- Push button that frees the dirt bin of a robot vacuum cleaner; it moves with the bin.
- Datum: button's axis; heights from the lower ends of four guide ribs in the bin's cover.
- Upper guide: 23.3 mm bore, from 0 to +11 mm, where the visible surface lies. Lower guide: ribs on a 23.25 mm circle, from −15.4 to −5.6 mm.
- A fixed post, 4.4 mm across, ends at −3.5 mm on the axis.
- Below 0 the button moves in a well 26.8 mm wide, whose rear wall is 12.8 mm behind the axis.
- Return spring: 7 mm outside, 5.8 mm inside, standing on the floor at −15.4 mm round the post, about 3 N.
- Catch: a slot in the robot's fixed lid, 21 mm wide, 19.8 to 25 mm ahead of the axis, underside at +7.5 mm, 2.5 mm thick. The bin's cover has an 18.6 by 4.6 mm slot below it.
- The bin slides in forward and must lock by itself. Full, it pulls with about 6 N.
- 300,000 a year.

Button and latch are one ABS piece, so a push acts directly on the hook and there is no linkage to fail. It has a straight pull.

The hook stands on an arm 22 mm ahead of the axis and would tip the button. A long skirt, 23 mm across, therefore runs in both guides. A flange 26 mm across meets the ends of the ribs on all sides of the spring, so the button also rests level.

The hook is 18 mm wide and reaches 2.2 mm into the lid's slot. The full travel is 3.5 mm, which leaves 1.3 mm to spare. Its front slopes at 45°, so the lid presses it down as the bin slides in. The rear face is upright and holds the bin. Two ribs stiffen the arm.

A 4.4 mm pin inside the cap centres the spring and lands on the post at full travel. The top is dished for the finger.

CAD program (CadQuery, mm):

```python
"""Bin button. The origin is on the button's axis, 70 mm below the lower ends of the cover's guide ribs; -y is ahead."""

import cadquery as cq

DRAFT = 0.6
THIN = 1.6
ROOF_Z = 77.5  # underside of the top cover
RIM_Z = 81
RELEASE_AT = (0, 144)
RELEASE_D = 23
BIN_TOP = 70
HOOK_Y, HOOK_CATCH = (120, 124), 2.2
RELEASE_FLANGE, RELEASE_FOOT = 26, 58.6  # the bin button's flange, and the end of its skirt


def block(x0, x1, y0, y1, z0, z1):
    return cq.Workplane("XY", origin=(x0, y0, z0)).box(x1 - x0, y1 - y0, z1 - z0, centered=False)


r, under = RELEASE_D / 2, BIN_TOP - THIN
button = (
    cq.Workplane("XZ")
    .moveTo(0, RIM_Z - 0.6)
    .radiusArc((r - 1.5, RIM_Z + 0.4), -60)
    .lineTo(r - 0.15, RIM_Z)
    .lineTo(r, under)
    .lineTo(r - 0.12, RELEASE_FOOT + 0.5)
    .lineTo(r - 0.4, RELEASE_FOOT)
    .lineTo(r - 1.35, RELEASE_FOOT)
    .lineTo(r - 1.65, RIM_Z - 2.2)
    .lineTo(0, RIM_Z - 2.2)
    .close()
    .revolve(360, (0, 0, 0), (0, 1, 0))
)

y0, y1 = (y - RELEASE_AT[1] for y in HOOK_Y)
flange = (
    cq.Workplane("XY", origin=(0, 0, under))
    .circle(RELEASE_FLANGE / 2)
    .extrude(THIN)
    .intersect(block(-20, 20, -20, r + 0.7, under - 1, BIN_TOP + 1))
    .union(block(-9, 9, y0, -5, under, BIN_TOP))
)
ribs = block(5, 6.2, y0 + 0.5, -8, under - 3, under).mirror("YZ", union=True)  # ribs under the arm
bore = cq.Workplane("XY", origin=(0, 0, under - 4)).circle(RELEASE_D / 2 - 1).extrude(THIN + 5)

tip = ROOF_Z + HOOK_CATCH
hook = (
    cq.Workplane("XY", origin=(0, (y0 + y1) / 2, BIN_TOP))
    .rect(18, y1 - y0)
    .extrude(tip - BIN_TOP, taper=DRAFT)
)
slope = (
    cq.Workplane("YZ")
    .polyline([(y0 - 1, tip - 4.2), (y1 - 0.5, tip + 0.3), (y0 - 1, tip + 0.3)])
    .close()
    .extrude(10, both=True)
)

stem = (
    cq.Workplane("YX", origin=(0, 0, RIM_Z - 2.2))
    .circle(2.2)
    .extrude(RIM_Z - 2.2 - BIN_TOP, taper=DRAFT)
)

result = (
    button
    .union(flange.cut(bore))
    .union(ribs.cut(bore))
    .union(hook.cut(slope))
    .union(stem)
)
```
